A tapered bearing's inner ring has to be held on the rear end of an output carrier that turns at 80 rpm and reverses often. The journal ends in a thread M64 x 1.5, 7 long, right behind the ring. The ring's back face reaches from about 71 to 98 in diameter.

The bearing pushes its ring off the journal with up to 26 kN, and the holding force must exceed that. It must not work loose over the gearbox's life.

Another carrier turns 8 behind the ring's face, so nothing may reach that far. The fitter works from behind, down a round bore that is 129 at its narrowest, with no access from the side. It runs in grease. 300 a year.

With 8 of room I make the nut 7 wide, the full length of the thread. The outside is 86, which bears well on the ring's face and leaves space for a tool in the bore.

A hook spanner can't get in from the side, so four through holes of 5 on a 75 circle take a face spanner from behind. They leave about 3 of metal to the thread and to the rim.

At 300 N m, with friction of 0.12, thread and face together act like a lever of about 9.3 mm. That gives 300 / 0.0093 = 32 kN, above the 26 needed. There is no width for a lock washer, so locking compound holds the thread against reversing.

Tempered 42CrMo4 hollow bar suits the thread load, and turning makes everything but the holes.

CAD program (FreeCAD, mm):

```python
"""Rear nut. It is tightened to 300 N m with a face spanner, on locking compound."""

import math
import FreeCAD as App
import Part
from FreeCAD import Vector

edge = 0.5
corner_angles = [45 + 90 * k for k in range(4)]
nut_thread = 64
nut_d = 86
nut_width = 7
nut_circle = 75
nut_hole_d = 5


def polar(radius, degrees):
    return Vector(radius * math.cos(math.radians(degrees)), radius * math.sin(math.radians(degrees)), 0)


def around(circle, angles):
    return [polar(circle / 2, a) for a in angles]


nut = Part.makeCylinder(nut_d / 2, nut_width)
nut = nut.makeChamfer(edge, [e for e in nut.Edges if isinstance(e.Curve, Part.Circle)])

bore = Part.makeCylinder(nut_thread / 2, nut_width + 2, Vector(0, 0, -1))
holes = [
    Part.makeCylinder(nut_hole_d / 2, nut_width + 2, p + Vector(0, 0, -1))
    for p in around(nut_circle, corner_angles)
]
nut = nut.cut([bore] + holes)

result = nut
Part.show(result)
```
